After calibration we have to close the adjusting openings over the two outer poles of a 690 V breaker, so that nobody turns the screws again and nothing falls onto live parts.

Take the pole's centre line and the hatch's lower edge as datum. In a flat moulded deck there are:
- a hatch from 10 mm left to 14 mm right, 17 mm high;
- a 6.6 mm screw hole centred 13.5 mm left, 10 mm up. The screw's top end is 4 mm below the deck.

Around them: a plastic ear 19.2 mm from the centre line on the outer side (left over one pole, right over the other), and on one pole a dome whose edge is 4.5 mm below the datum. There is 5 mm of free height above the deck, but only 2 mm from 17.5 mm outward on that side.

The air below is warmed by a heater at about 110 °C, and a trace of arc gas may reach it. No mechanical load. It is fitted once, by hand, and stays on for life. We need 120,000 a year.

One flat piece can close both openings, so there is nothing to mould. I use 1.5 mm vulcanised fibre, which still passes under the low places at the sides: it insulates, stays stiff in warm air, does not melt in a puff of arc gas and takes glue well. A steel-rule die cuts it in one stroke.

The size comes from the glue rim. I want 3 mm of deck all round the hatch, which gives 23 mm of height and 17 mm to the right of the centre line. On the left the screw hole reaches to 16.8 mm and the ear stands at 19.2 mm, so a full rim does not fit. I stop at 18.5 mm. That leaves 1.7 mm of rim beside the hole and 0.7 mm of air to the ear. The sheet is then 35.5 × 23 mm and clears the dome by 1.5 mm.

The corners are rounded to 2 mm. Anyone who wants to reach the screws has to break the glue, which will show.

CAD program (CadQuery, mm):

```python
"""Hatch cover. It seals an outer pole's hatch and gap screw after calibration.

x runs from the pole's centre line; the hatch's lower edge, the brief's datum, lies at y = 50.5. The deck is at z = 0.
"""

import cadquery as cq

HATCH, HATCH_RIM = ((-10, 14), (50.5, 67.5)), 3  # over each calibration screw
FIBRE_T = 1.5
GAP_SCREW = (6, 16)
GAP_X = -13.5

spans = (GAP_X - GAP_SCREW[0] / 2 + 1, HATCH[0][1]), HATCH[1]  # a narrower rim there clears the plastic ear
(x0, x1), (y0, y1) = ((start - HATCH_RIM, end + HATCH_RIM) for start, end in spans)

result = (
    cq.Workplane("XY", origin=(x0, y0, 0))
    .box(x1 - x0, y1 - y0, FIBRE_T, centered=False)
    .edges("|Z")
    .fillet(2)
)
```
